- Lid of a model tender's bunker. It opens by hand and must stay open by itself.
- Datum: the hinge line; x runs rearwards, z up.
- Side walls: 1.5 mm thick, inner faces 47 mm apart, each with a 2.42 mm round hole on the hinge line. The second wall is fitted after the lid.
- Front wall: from x = -35 to -33.5, its top at z = -0.75, with a dip in the middle for a fingernail.
- A fixed deck begins at x = 2.0, level with the closed lid.
- Behind it stands a board with its front face at x = 3.5 and its top at z = 6.5. The open lid may rest on it.
- Load: a fingertip. No glue or metal; dry rooms.
- 50,000 a year, one a train.

The lid and its hinge are one piece of 1.5 mm plywood, cut by laser. A 1.5 mm square peg on each side turns in the walls' holes with 0.3 mm of play over its corners. The pegs end flush with the outside. They can be one with the lid because the second wall goes on later.

The panel is 46.5 mm wide, 0.25 mm clear of each wall. Behind the hinge line it reaches only 1.5 mm. Its rear corners then swing on a 1.68 mm radius and miss the deck at 2.0 mm, even with the play taken up.

At the front it rests on the wall and overhangs it by 1.25 mm, which gives the fingernail an edge. Open, it leans on the rear board at about 112°, past upright, and stays there. It has one wide opening, two slots and an engraved border.

The model, in CadQuery:

```python
"""Bunker top, closed. Here the hinge line is at x = 42.25, z = 0.75, and the lid's underside at z = 0."""

import cadquery as cq

T = 1.5  # set to each batch's measured thickness
H = T / 2
SCORE = 0.3  # width and depth of an engraved line
END_PLAY = 0.25
LEAD = 0.25  # chamfer on a tab's tip
PEG = 1.5
TENDER_Y = 24.25
TOP_SEAM = 44.25
LID_PIVOT = 42.25


def block(u0, u1, v0, v1, r=0, z=0, depth=T):
    body = (
        cq.Workplane("XY", origin=((u0 + u1) / 2, (v0 + v1) / 2, z))
        .rect(u1 - u0, v1 - v0)
        .extrude(depth)
    )
    return body.edges("|Z").fillet(r) if r else body


# Plate with a chamfered tab at each end
edge = TENDER_Y - H - END_PLAY
tip, w = TENDER_Y + H, PEG / 2
tab = (
    cq.Workplane("XY", origin=(LID_PIVOT, 0, 0))
    .polyline([(-w, edge), (w, edge), (w, tip - LEAD), (w - LEAD, tip), (LEAD - w, tip), (-w, tip - LEAD)])
    .close()
    .extrude(T)
)
piece = block(6, TOP_SEAM - 0.5, -edge, edge).union(tab).union(tab.mirror("XZ"))

# Window and the slots beside it
piece = piece.cut(block(19, 28, -14, 14, 2))
slots = cq.Workplane("XY").pushPoints([(13.5, 0), (33.5, 0)]).slot2D(24 + 2, 2, 90).extrude(T)
piece = piece.cut(slots)

# Engraved border
s = SCORE / 2
border = block(8.5 - s, 39 + s, -20 - s, 20 + s, 2 + s, T - SCORE, SCORE).cut(
    block(8.5 + s, 39 - s, -20 + s, 20 - s, 2 - s, T - SCORE, SCORE)
)
piece = piece.cut(border)

result = piece
```
